Design the closure for a ring-shaped trough that protects a brittle, stress-sensitive magnetic core. We need 20,000 a year. Radii are from the ring's axis, heights from the trough's rim.

- **Trough:** its channel lies between radii 41 and 46 mm at the rim; its walls end at radii 39.5 and 47.5 mm. The closure must centre itself and not overhang.
- **Core:** radii 41.5 to 45.5 mm, top 1.4 mm below the rim. Nothing hard may touch its top.
- **Foam ring on the core:** radii 42 to 45 mm, 2 mm thick when free. The closure squeezes it by about 30% and keeps it in place.
- **Winding:** up to 1000 turns of enamelled wire, 0.25 or 0.5 mm thick, are wound tightly round trough and closure and stay under tension.
- **Room:** an insulating film lies 2.15 mm above the rim, and the wire passes beneath it.
- **Surroundings:** inside a closed switchboard; electrically insulating and self-extinguishing.

The closure has to carry wire tension for good without passing any of it to the core. I make it a flat ring, injection moulded in PBT-GF30 V0. The glass fibre limits creep under the wire, and the grade insulates and is self-extinguishing.

The ring is 8 mm wide, like the trough, and sits on both walls, so the winding's pull goes into them. It is 1.6 mm thick: with 0.5 mm wire that makes 2.1 mm, inside the 2.15 mm of room. Its underside is level with the rim and squeezes the foam from 2 to 1.4 mm.

Two ribs below, 0.7 mm wide and 0.8 mm deep, enter the channel with 0.15 mm of play at each side. They end 0.6 mm above the core and keep the foam between them. Glue on the seat holds the lid until it is wound.

Ribs alone don't fully centre the lid: their play lets it slip aside and overhang a wall by 0.15 mm. So the outer rib has six upright nibs, evenly spaced round its outer side, to take up the play. They are 0.15 mm high at the rim, where they meet the trough's wall, and taper to 0.05 mm at the foot, so that they slip into the channel easily.

The upper edges are rounded to 0.8 mm, because a sharp edge could cut the enamel. Nothing is undercut, so a two-plate mould does.

CAD program (CadQuery, mm):

```python
"""Trough lid. The origin is on the ring's axis, at half the height of the closed trough; the trough's rim is at z = 6.4."""

import cadquery as cq

CORE_R = 43.5
CORE_BUILD = 4
CORE_PLAY = 0.5
TROUGH_WALL = 1.5
TROUGH_H = 16
LID_T = 1.6
TROUGH_W = CORE_BUILD + 2 * (CORE_PLAY + TROUGH_WALL)
TROUGH_R = 0.8
TROUGH_RIM = TROUGH_H / 2 - LID_T

out, step = TROUGH_W / 2, TROUGH_W / 2 - TROUGH_WALL - 0.15
half = [(step - 0.7, TROUGH_RIM), (step - 0.7, TROUGH_RIM - 0.8), (step, TROUGH_RIM - 0.8), (step, TROUGH_RIM), (out, TROUGH_RIM), (out, TROUGH_H / 2)]
lid = (
    cq.Workplane("XZ")
    .polyline([(CORE_R + r, z) for r, z in half] + [(CORE_R - r, z) for r, z in half[::-1]])
    .close()
    .revolve(360, (0, 0, 0), (0, 1, 0))
    .faces(">Z")
    .edges()
    .fillet(TROUGH_R)
)

# six nibs on the outer rib take up its play; they taper downward to lead into the channel
nibs = (
    cq.Workplane("XY", origin=(0, 0, TROUGH_RIM - 0.8))
    .polarArray(CORE_R + step - 0.2, 30, 360, 6)
    .circle(0.25)
    .extrude(0.8, taper=-7)
)
lid = lid.union(nibs)

result = lid
```
